Four of these hold the upper deck of a small indoor robot above its chassis.

Requirements:
- Distance from the chassis's top face to the deck's underside: 188 mm, the same at all four, or the deck is twisted.
- The chassis is 4 mm steel and the deck 3 mm aluminium. Both have 6.6 mm holes in line, and an M6 × 16 screw comes through each from outside.
- Together the four carry 35 kg. Braking adds a quarter of that weight as a sideways force, about 22 N on each. No diagonal braces stand between the decks.
- Dry indoor space, with cables close by.
- The robot is built 150 times a year, so 600 are needed.

Strength hardly matters here. With both ends held, 22 N over 188 mm bends the post with 22 × 94 = 2,070 N mm, under 3 MPa in a 20 mm round bar. What counts is the joint. With no braces, each end face must keep the post square to its plate, and a 20 mm bar gives a bearing edge 9.5 mm from the screw's axis.

So it is 6061 round bar, sawn over length, then faced on a lathe to 188 mm. Facing sets the length and squares the ends, which sawing alone would not. Both ends get a 0.5 mm chamfer, kind to cables and hands.

Each end is tapped M6, 15 mm deep. The screws reach in 12 mm through the chassis and 13 mm through the deck, so neither bottoms. Both ends are alike, and the post can't be fitted upside down.

The model, in build123d:

```python
"""Post."""

from functools import cache
from build123d import *

PLATE_T = 3
CHASSIS_T = 4
BASE_TOP = 320
CHASSIS_Z = 125
CHASSIS_TOP, DECK_Z = CHASSIS_Z + CHASSIS_T, BASE_TOP - PLATE_T
POST_D = 20
POST_THREAD = 15
PITCH = {3: 0.5, 4: 0.7, 5: 0.8, 6: 1, 8: 1.25}
CUT = Mode.SUBTRACT
STANDING = (Align.CENTER, Align.CENTER, Align.MIN)


def rounds(d, z0, z1, spots=((0, 0),), plane=Plane.XY, mode=Mode.ADD):
    """Bosses from z0 to z1 along the plane's normal."""
    with Locations(*[plane * Pos(x, y, z0) for x, y in spots]):
        Cylinder(d / 2, z1 - z0, align=STANDING, mode=mode)


def holes(d, spots=((0, 0),), z0=-1000, z1=1000, plane=Plane.XY):
    rounds(d, z0, z1, spots, plane, CUT)


def tapped(m, depth, spots, plane):
    """Blind threads into the plane, drilled three pitches deeper."""
    holes(m, spots, -depth, 0, plane)
    holes(round(m - PITCH[m] + 0.01, 1), spots, -depth - 3 * PITCH[m], 0, plane)


def turned(*profile, mode=Mode.ADD):
    """Revolves (diameter, z) corners about z."""
    with BuildSketch(Plane.XZ) as section:
        Polygon(*[(d / 2, z) for d, z in profile], align=None)
    revolve(section.sketch, Axis.Z, mode=mode)


@cache
def make_post():
    high = DECK_Z - CHASSIS_TOP
    with BuildPart() as part:
        turned((0, 0), (POST_D - 1, 0), (POST_D, 0.5), (POST_D, high - 0.5), (POST_D - 1, high), (0, high))
        tapped(6, POST_THREAD, [(0, 0)], Plane.XY.offset(high))
        tapped(6, POST_THREAD, [(0, 0)], Plane.YX)
    return part.part


result = make_post()
```
